This part closes the open top of one half of a robot track's base against chips and feet.

Datum: the middle of the track's length and width, and the top of the ledges that carry the cover.

- The ledges run along both sides, from 110 to 140 mm off the middle. Each has four M4 threads, 120 mm off the middle, at 90, 650, 1,210 and 1,770 mm.
- The base ends at 2,010 mm; the other half's cover begins at 0.
- The rails' edges stand 132 mm off the middle, 5 mm above the ledges.
- A stop block, 95 mm wide, stands on the middle line from 1,870 to 2,000 mm.
- A pinion passes 6 mm above the ledges.
- A fitter may stand on it: 1,000 N.

We need 120 a year.

Only 6 mm lie between the ledges and the pinion, so the cover is flat sheet with countersunk screws. At 4 mm it leaves 2 mm under the pinion, and its top lies 1 mm lower than the rails' underside.

With 1,000 N midway between ledges 220 mm apart, a strip 200 mm wide sees 55 N·m, or 103 MPa. S235 takes that.

It is 262 mm wide, 1 mm inside the rail edge on each side, and starts 0.2 mm from the middle so that the two covers don't jam. A notch, open at the end, leaves 1 mm round the stop block.

All of this is one laser-cut outline with eight holes to countersink. Paint protects it.

CAD program (FreeCAD, mm):

```python
"""Centre cover."""

import FreeCAD as App
import Part
from FreeCAD import Vector

CLEAR = {3: 3.4, 4: 4.5, 5: 5.5, 6: 6.6, 8: 9, 10: 11, 12: 13.5, 16: 17.5}  # ISO 273

MODULE_L, BASE_W, WALL = 2000, 340, 10
SEAT = 30
COVER_T = 4
COVER_W = 262
COVER_L = MODULE_L + WALL
LEDGE_W = 30
LEDGE_X = 930
LEDGE_Y = BASE_W / 2 - SEAT - LEDGE_W / 2
LEDGE_TAPS = [(x, -5) for x in (-840, -280, 280, 840)]
COVER_HOLES = [(LEDGE_X + x, s * (LEDGE_Y + y)) for x, y in LEDGE_TAPS for s in (-1, 1)]
STOP_X = 1935
STOP_L = 130
STOP_W = 95


def drill(shape, points, d, countersink):
    """Drills countersunk clearance holes through the cover from above."""
    r, mouth = d / 2, countersink / 2
    neck = COVER_T - (mouth - r)
    cutters = []
    for x, y in points:
        cutters.append(Part.makeCylinder(r, neck, Vector(x, y, 0)))
        cutters.append(Part.makeCone(r, mouth, mouth - r, Vector(x, y, neck)))
    return shape.cut(cutters)


def make_centre_cover():
    sheet = Part.makeBox(COVER_L - 0.2, COVER_W, COVER_T, Vector(0.2, -COVER_W / 2, 0))

    start, width = STOP_X - STOP_L / 2 - 1, STOP_W + 2
    notch = Part.makeBox(COVER_L + 10 - start, width, COVER_T, Vector(start, -width / 2, 0))
    corners = [e for e in notch.Edges
               if abs(e.CenterOfMass.x - start) < 1e-4 and abs(e.CenterOfMass.z - COVER_T / 2) < 1e-4]
    sheet = sheet.cut(notch.makeFillet(2, corners))

    return drill(sheet, COVER_HOLES, CLEAR[4], 9).removeSplitter()


result = make_centre_cover()
Part.show(result)
```
